This is the magnet of a spring-applied holding brake; it draws an armature plate back when the coil is live. z = 0 is the face toward the armature, z runs rearwards.
- Armature: steel, 67 across, 0.2 away; pull needed 380 N.
- Coil: 37.8 to 54.2 across, from z = 1 to 17.1, potted. Its wires leave toward +x at z = 11 in a 4.2 sleeve.
- Six springs, 5.5 across, must push the armature with 36 N each; they do so at 13.7 long.
- Three M3 screws enter the front by 5.2, on a 60.4 circle at 30°, 150° and 270°.
- Housing: 67.8 inside; its rear wall has a bore of 22 H7, 5 deep. Three M3 screws come through it by 5, on the same circle at 90°, 210° and 330°.
- Shaft: 12, turning.
- Length up to 22 ahead of the wall; 30,000 a year.

The body is the magnet's iron path, so it is mild steel, S235. Forging starts the coil's deep groove and saves much of the turning.

The groove runs from 37 to 55 across and is 17.5 deep. That leaves a floor of 4 mm in a length of 21.5. At its inner edge the floor offers π × 37 × 4 = 465 mm² to the flux. For 380 N that means about 1.4 T, which mild steel carries.

Six pockets of 6 mm, 13.5 deep, lie in the inner pole. With the 0.2 gap they hold the springs at 13.7. The 14 mm bore clears the shaft by 1.

A pilot of 22, 2 high, centres the body in the housing's wall. Threads on both faces are 6 deep and staggered by 60°. A 4.2 mm hole in the rim lets the wires out of the groove. The steel is zinc plated.

The part in CadQuery (millimetres):

```python
"""Brake body."""

import math
import cadquery as cq

LEAD_IN, SLIP = 0.4, 0.02  # chamfer and play of spigots and seats
PITCH = {2: 0.4, 3: 0.5, 4: 0.7, 6: 1}
SPIGOT_H = 2
GUARD_D = 4.2
BACK_BORE = 22
BRAKE_D, BRAKE_L, BRAKE_BORE, BRAKE_CIRCLE, BRAKE_TAP = 67, 21.5, 14, 60.4, 6
COIL_GROOVE, COIL_DEPTH, COIL_GROOVE_R = (37, 55), 17.5, 1
BRAKE_LEAD_D, BRAKE_LEAD_AT, BRAKE_LEAD_DEPTH = GUARD_D, 11, 8.5
SPRINGS, SPRING_CIRCLE, SPRING_POCKET, SPRING_DEPTH = 6, 27.4, 6, 13.5


def polar(radius, angle):
    return radius * math.cos(math.radians(angle)), radius * math.sin(math.radians(angle))


def circle_of(diameter, count, start=0):
    return [polar(diameter / 2, start + k * 360 / count) for k in range(count)]


def lean(height, angle):
    """How far a wall of that height leans at that draft."""
    return height * math.tan(math.radians(angle))


SPACER_SCREWS, BRAKE_SCREWS, SPRING_SEATS = circle_of(BRAKE_CIRCLE, 3, 30), circle_of(BRAKE_CIRCLE, 3, 90), circle_of(SPRING_CIRCLE, SPRINGS)


def revolved(points):
    """An outline of (radius, z), revolved about z."""
    return cq.Workplane("XZ").polyline(points).close().revolve(360, (0, 0, 0), (0, 1, 0))


def drill_depth(size, thread):
    return thread + 3 * PITCH[size]


def tapped_hole(size, thread):
    """A blind tapped hole that runs down from z = 0."""
    core, depth = (size - PITCH[size]) / 2, drill_depth(size, thread)
    return revolved([(0, 0), (size / 2, 0), (size / 2, -thread), (core, -thread), (core, -depth), (0, -depth - lean(core, 31))])


def coil_groove():
    """The groove for the brake's coil, from z = 0 to its floor."""
    inner, outer = COIL_GROOVE[0] / 2, COIL_GROOVE[1] / 2
    return cq.Workplane("XY").circle(outer).circle(inner).extrude(COIL_DEPTH).faces(">Z").edges().fillet(COIL_GROOVE_R)


def lead_hole():
    """The hole in the brake's rim that its two cores leave by."""
    return cq.Workplane("YZ", origin=(BRAKE_D / 2, 0, BRAKE_LEAD_AT)).circle(BRAKE_LEAD_D / 2).extrude(-BRAKE_LEAD_DEPTH)


r, pilot, bore = BRAKE_D / 2, (BACK_BORE - SLIP) / 2, BRAKE_BORE / 2
body = revolved([(bore, 0), (r - LEAD_IN, 0), (r, LEAD_IN), (r, BRAKE_L - LEAD_IN), (r - LEAD_IN, BRAKE_L), (pilot, BRAKE_L), (pilot, BRAKE_L + SPIGOT_H - LEAD_IN),
                 (pilot - LEAD_IN, BRAKE_L + SPIGOT_H), (bore, BRAKE_L + SPIGOT_H)])
body = body.cut(coil_groove())
body = body.cut(cq.Workplane("XY").pushPoints(SPRING_SEATS).circle(SPRING_POCKET / 2).extrude(SPRING_DEPTH))

tap = tapped_hole(3, BRAKE_TAP)
for x, y in SPACER_SCREWS:
    body = body.cut(tap.rotate((0, 0, 0), (1, 0, 0), 180).translate((x, y, 0)))
for x, y in BRAKE_SCREWS:
    body = body.cut(tap.translate((x, y, BRAKE_L)))

result = body.cut(lead_hole())
```
